This part closes the left side of a robot mower's body and carries two wheel bearing units. Positions are (y, z): y rearward from midway between the axles, z up from the ground, in mm.

- Bearing units at (±330, 170): 62 mm nose, four M8 screws on a 78 mm circle at 45 degrees. Drawn inward, a unit leaves only its 25 mm axle through this part, and must then drop straight down.
- Each unit brings 670 N upward and 530 N sideways at 170 mm radius. A 4 mm bracket plate behind shares it.
- Mild steel panels to join permanently: top at z 441, y −414 to 340; tail to (482, 426); rear to (430, 244); nose to (−463, 421); front corner panel from there down to (−463, 217); chin from (−463, 217) to (−428, 182); floor at z 246, raised to 313 from y −266 to 116. Two mild steel fenders join the outside: at z 421, y −463 to −200, and at z 422, y 135 to 482.
- M10 lift bolts at z 262, y −95, 17 and 85.
- Speaker, 50 mm across, at (−114, 355); its cover's M5 screws at (−83, 386), (−83, 324), (−145, 324).
- M12 vent at (−162, 396); 12 mm grommet hole at (402, 382).
- Outdoors; 200 a year.

The neighbours are mild steel and the joints are permanent, so I use the same steel and weld it. Everything lies in one plane, so the wall is a flat 2 mm laser blank with no bends.

Its lower edge runs along z 244, but the axles are at 170. A rounded ear of 50 mm radius reaches down around each one. The bearing nose gets a 63 mm hole, and 3 mm of metal remains between it and each screw hole. The bracket plate behind makes 6 mm in all where the skid load enters.

A 32 mm slot opens each ear downward. It gives the 25 mm axle 3.5 mm on each side, so a complete drive drops out without being taken apart.

The speaker's opening is 44 mm, which leaves a 3 mm ring to glue it to. Its cover's holes are 6.4 mm, for pressed-in M5 nuts, because 2 mm is too thin for a useful thread. The edges of the outline are broken by 0.3 mm for the hands and the coating.

CAD program (FreeCAD, mm):

```python
"""Left wall."""

import math
import FreeCAD as App
import Part
from FreeCAD import Vector

BODY_T = 2
SKIN_T = 1.5
SEAM = 0.1  # the front edge stands back this much from its weld seam
EDGE_BREAK = 0.3  # the blank is too large to tumble, so its edges are brushed; with edge=0 it is as the laser leaves it
HALF = 320  # between the side walls
WALL_X = HALF + BODY_T
TOP_Z, SILL_Z = 441, 244
NOSE_Y, NOSE_HALF, BROW_Y = -490, 207, -414
NOSE_SLOPE, FACET_ANGLE = 22, 13
CHIN_Y = -428  # the chin runs back at 45 degrees from the sill's height
TAIL_Y, TAIL_SLOPE = 340, 6
HORN_Y = 482
HORN_FOOT = 430
WHEELBASE = 660
TYRE_D = 340
AXLE_Z = TYRE_D / 2
GRILLE_AT = (-114, 355)
GRILLE_PITCH = 62
GRILLE_D = 38
VENT_AT = (-162, 396)
LIFT_Z, ROCK_Y, LIFT_BOLT_Y = 262, (-95, 85), 17
HOUSING_NOSE_D = 62
HOUSING_PCD = 78
EAR_R = 50
AXLE_SLOT = 32
WALL_GROMMET = (402, 382)  # under each rear fender
CLINCH = {3: (4.2, 6.3, 1.5), 4: (5.4, 7.9, 2), 5: (6.4, 8.7, 2), 6: (8.7, 11, 4)}  # hole, body, height
CLEAR = {3: 3.4, 4: 4.5, 5: 5.5, 6: 6.6, 8: 9, 10: 11}


def tan(degrees):
    return math.tan(math.radians(degrees))


def polar(r, degrees):
    return r * math.cos(math.radians(degrees)), r * math.sin(math.radians(degrees))


def circle_of(pcd, start=45):
    return [polar(pcd / 2, start + 90 * k) for k in range(4)]


def corners(length, width):
    return [(x * length / 2, y * width / 2) for x in (-1, 1) for y in (-1, 1)]


def slope_z(y):
    return TOP_Z - (BROW_Y - y) * tan(NOSE_SLOPE)


def facet_y(x):
    return NOSE_Y + (x - NOSE_HALF) * tan(FACET_ANGLE)


def chin_z(y):
    return SILL_Z - (y - NOSE_Y)


def tail_z(y):
    return TOP_Z - (y - TAIL_Y) * tan(TAIL_SLOPE)


GRILLE_SCREWS = [spot for spot in corners(GRILLE_PITCH, GRILLE_PITCH) if spot[0] > 0 or spot[1] < 0]


def break_edges(shape, edges, size):
    return shape.makeChamfer(size, edges) if size else shape


def outlines(blank):
    """Of both faces of a flat piece."""
    return [e for face in sorted(blank.Faces, key=lambda f: f.Area)[-2:] for e in face.OuterWire.Edges]


def holes(shape, spots, d, reach=8):
    for y, z in spots:
        shape = shape.cut(Part.makeCylinder(d / 2, 2 * reach, Vector(WALL_X - reach, y, z), Vector(1, 0, 0)))
    return shape


def polyline(*points):
    return Part.makePolygon([Vector(HALF, y, z) for y, z in points]).Edges


def ear(axle_y):
    """Edges around an axle, with the housing's hole open to the slot below it."""
    def at(u, v):
        return Vector(HALF, axle_y + u, AXLE_Z + v)

    half_slot = AXLE_SLOT / 2
    hole_r = (HOUSING_NOSE_D + 1) / 2
    foot = -math.sqrt(EAR_R**2 - half_slot**2)
    mouth = -math.sqrt(hole_r**2 - half_slot**2)
    return [
        Part.Arc(at(-EAR_R, 0), at(*polar(EAR_R, 225)), at(-half_slot, foot)).toShape(),
        Part.LineSegment(at(-half_slot, foot), at(-half_slot, mouth)).toShape(),
        Part.Arc(at(-half_slot, mouth), at(0, hole_r), at(half_slot, mouth)).toShape(),
        Part.LineSegment(at(half_slot, mouth), at(half_slot, foot)).toShape(),
        Part.Arc(at(half_slot, foot), at(*polar(EAR_R, 315)), at(EAR_R, 0)).toShape(),
    ]


def make_right_wall(edge=EDGE_BREAK):
    """Built in the plane of the left wall, with an ear around each axle."""
    front_y, skin = facet_y(WALL_X) + SEAM, BODY_T
    front, rear = -WHEELBASE / 2, WHEELBASE / 2
    edges = polyline((rear + EAR_R, AXLE_Z), (rear + EAR_R, SILL_Z), (HORN_FOOT + skin, SILL_Z), (HORN_Y + skin, tail_z(HORN_Y) + SKIN_T),
                     (TAIL_Y, TOP_Z + SKIN_T), (BROW_Y, TOP_Z + SKIN_T), (front_y, slope_z(front_y) + skin), (front_y, chin_z(front_y) - skin),
                     (CHIN_Y, chin_z(CHIN_Y) - skin), (front - EAR_R, AXLE_Z))
    edges += ear(front)
    edges += polyline((front + EAR_R, AXLE_Z), (front + EAR_R, SILL_Z), (rear - EAR_R, SILL_Z), (rear - EAR_R, AXLE_Z))
    edges += ear(rear)
    wall = Part.Face(Part.Wire(edges)).extrude(Vector(BODY_T, 0, 0))
    for y in (front, rear):
        wall = holes(wall, [(y + u, AXLE_Z + v) for u, v in circle_of(HOUSING_PCD)], CLEAR[8])
    wall = holes(wall, [(y, LIFT_Z) for y in (*ROCK_Y, LIFT_BOLT_Y)], CLEAR[10])
    wall = holes(wall, [WALL_GROMMET], 12)
    return break_edges(wall, outlines(wall), edge)


edge = EDGE_BREAK

wall = make_right_wall(edge)
wall = holes(wall, [GRILLE_AT], GRILLE_D + 6)
wall = holes(wall, [(GRILLE_AT[0] + u, GRILLE_AT[1] + v) for u, v in GRILLE_SCREWS], CLINCH[5][0])
wall = holes(wall, [VENT_AT], 12.2)

result = wall
Part.show(result)
```
